This is the cutting edge of a 380 mm digging bucket that works in silt with gravel. It has to outlast the thin bucket behind it.

Datum: the cutting edge, with the bucket's floor plane running back from it. The 4 mm floor plate lies on that plane, is 370 wide and starts 95 behind the edge. The bucket's side plates also stand on the plane, outer faces 380 apart, from 12 behind the edge. Bolted side cutters bring the width to 390. Everything except the cutters may be welded to the lip from above.

The bucket's cylinder can press the edge with about 8 kN in mid stroke, square to the floor. The edge must enter packed silt, yet not chip on stones. We build 60 a year.

Between the edge and the floor plate the lip stands alone for 95 mm. With 8 kN at the tip that is 760 kN mm. A plate 390 wide and 10 thick has 6,500 mm³, so it sees 117 MPa even without help from the side plates.

I choose wear steel of 450 HB, since abrasion ends its life, not strength. It is welded warm.

The plate is 120 deep, so it laps 25 under the floor plate. Its 390 width also covers the side cutters' lower edges, so stones do not catch there.

The edge is bevelled at 30° from below, which keeps the upper face flush with the floor plane. A land of 1.5 mm is left, as a knife edge would chip. The blank is laser-cut and the bevel milled. The other edges are brushed back by hand; the cutting edge stays as milled.

CAD program (build123d, mm):

```python
"""Bucket lip: x runs back from the cutting edge and z up from the underside, so the bucket's floor plane is z = 10."""

import math
from build123d import *

EDGE_BREAK = 0.3
BUCKET_W = 380
BUCKET_SIDE_T = 5
LIP_T = 10
LIP_L = 120
LIP_ANGLE = 30
LIP_LAND = 1.5
LIP_BEVEL = (LIP_T - LIP_LAND) / math.tan(math.radians(LIP_ANGLE))


def broken(blank, edge, square_at=lambda rim: rim.is_closed):
    """A flat or folded blank, chamfered along both sides of its cut edges; as a rule its round holes stay square."""
    if not edge:
        return blank
    with BuildPart() as part:
        add(blank)
        owners = {}
        for face in part.faces():
            for rim in face.edges():
                owners.setdefault(rim, []).append(face)
        smooth = {rim for rim, faces in owners.items() if faces[0].normal_at(rim @ 0.5).dot(faces[-1].normal_at(rim @ 0.5)) > 0.9999}
        skins = list(part.faces().sort_by(SortBy.AREA)[-2:])
        for face in skins:
            skins += dict.fromkeys(other for rim in face.edges() if rim in smooth for other in owners[rim] if other not in skins)
        chamfer([rim for face in skins for rim in face.edges() if rim not in smooth and not square_at(rim)], edge)
    return part.part


edge = EDGE_BREAK

with BuildPart() as part:
    with BuildSketch(Plane.XZ):
        Polygon((0, LIP_T - LIP_LAND), (LIP_BEVEL, 0), (LIP_L, 0), (LIP_L, LIP_T), (0, LIP_T), align=None)
    extrude(amount=BUCKET_W / 2 + BUCKET_SIDE_T, both=True)

result = broken(part.part, edge, lambda rim: (rim @ 0.5).X < LIP_BEVEL + 1)  # the cutting edge stays as milled
```
